One spring in a handcuff's lock has to press the pawl into the bow's teeth and also hold a sliding bolt in either of two places.
- Datum: floor of a recess in the pawl, y = 0, with the recess's front wall at x = 0.2 and its rear wall at x = −19.2.
- The bolt's face lies at y = 5.2. A ridge on it, about 0.7 mm high with 45 degree flanks, must snap past a point at x = −6.3.
- The plates on either side are 4.2 mm apart.
- Force on the bolt: 3 to 5 N at rest, and no more than 8 N when the pawl's lift closes the space by 1.6 mm.
- It must stay put without a fastener and go in by hand.
- Oiled, but open to damp.
- Quantity: 200,000 a year.

A hairpin fits a space 19.4 mm long and 5.2 mm high and needs no fixing, because the recess traps it at both ends. It is spring steel strip, 0.35 × 3.8 mm, which leaves 0.2 mm to each plate.

The lower leg, 17.4 mm long, lies on the recess floor. The strip turns back through a loop and ends in a rounded hump whose top touches the bolt at x = −6.3. The hump's slopes let the ridge ride over in both directions.

I estimate 4 N at rest and 7 N at full lift, to be tested. At 7 N the loop sees 7 × 12.7 mm over a modulus of 0.078 mm³, about 1,150 MPa, which hard spring strip can carry.

All bends have an inside radius of 1.4 mm, four thicknesses, so the hard strip forms on a multi-slide without cracking. The shape drawn is the fitted one; the loop is made 12 degrees more open. It is blackened by phosphating, then oiled.

The model, in OpenSCAD:

```openscad
// Spring.

$fn = 96;

STRIP_T = 0.35;
STRIP_W = 3.8;
LEGS = [17.4, 8.35, 0.76, 0.8];
BEND_R = 4 * STRIP_T;
SPRING_TURNS = [-179, 46, -94];  // its loop and its hump

// A station on the middle line is [x, y, heading].
function straight(s, length) =
    s + [length * cos(s[2]), length * sin(s[2]), 0];

function bend(s, turn) =
    let (r = sign(turn) * (BEND_R + STRIP_T / 2), heading = s[2] + turn)
    [
        s[0] + r * (sin(heading) - sin(s[2])),
        s[1] - r * (cos(heading) - cos(s[2])),
        heading
    ];

// Each bend and the leg after it, from station s on.
function bends_and_legs(s, i = 0) =
    i == len(SPRING_TURNS) ? [s] :
    let (
        turn = SPRING_TURNS[i],
        steps = ceil($fn * abs(turn) / 360),
        arc = [for (k = [0 : steps]) bend(s, turn * k / steps)]
    )
    concat(arc, bends_and_legs(straight(arc[steps], LEGS[i + 1]), i + 1));

// The hairpin's middle line from the tip of its lower leg: a leg, the loop, a leg, the hump.
function spring_path() =
    let (tip = [0, STRIP_T / 2, 180])
    concat([tip], bends_and_legs(straight(tip, LEGS[0])));

// The point beside a station, d to the left of its heading.
function beside(s, d) = [s[0] - d * sin(s[2]), s[1] + d * cos(s[2])];

module spring() {
    path = spring_path();
    linear_extrude(height = STRIP_W, center = true)
        polygon(concat(
            [for (s = path) beside(s, STRIP_T / 2)],
            [for (i = [len(path) - 1 : -1 : 0]) beside(path[i], -STRIP_T / 2)]
        ));
}

spring();
```
